This short pipe takes air from a pump's vacuum chamber to a rubber sleeve that leads to the engine's manifold. It passes through a plug 5 mm thick with a 3.94 mm bore; the plug's inner face is the datum. Inside the plug there is open space about 11 mm wide.

The sleeve has a 3.6 mm bore. It starts 10.5 mm from the datum and has to cover at least 8 mm of the pipe. It is pushed on by hand, must not creep off with heat and vibration, and is pulled off for service, so the pipe must not come out of the plug with it. The air carries petrol vapour and some oil, at up to 90 °C. One per pump, 20,000 pumps a year.

Vapour, heat and a thin wall call for stainless steel 304. Drawn tube of 4 mm with a 0.6 mm wall leaves a 2.8 mm bore. It only has to be sawn and deburred before it is pressed into the plug with 0.06 mm of interference.

The press fit isn't trusted alone. The inner end is flared to 4.6 mm over 1 mm, so the tube can't follow the sleeve when that is pulled off.

The tube reaches 19 mm from the datum, which gives the sleeve 8.5 mm to grip. A bead of 4.6 mm stands 2 mm from the outer end. Its outer slope is 2 mm long, so the sleeve slides on easily, and its back slope only 1 mm, which holds better. Flare and bead are formed once the tube is in the plug; with both already there, it couldn't be pressed in.

The model, in CadQuery:

```python
"""Port tube. Flared under the plug, and beaded for the sleeve."""

import cadquery as cq

TUBE_D = 4
TUBE_L = 19
TUBE_WALL = 0.6
FLARE_L = 1
BEAD = 0.3

r = TUBE_D / 2
outside = [(r + BEAD, -FLARE_L), (r, 0), (r, TUBE_L - 3), (r + BEAD, TUBE_L - 2), (r, TUBE_L)]

result = (
    cq.Workplane("XZ")
    .polyline(outside + [(x - TUBE_WALL, z) for x, z in outside[::-1]])
    .close()
    .revolve(360, (0, 0), (0, 1))
)
```
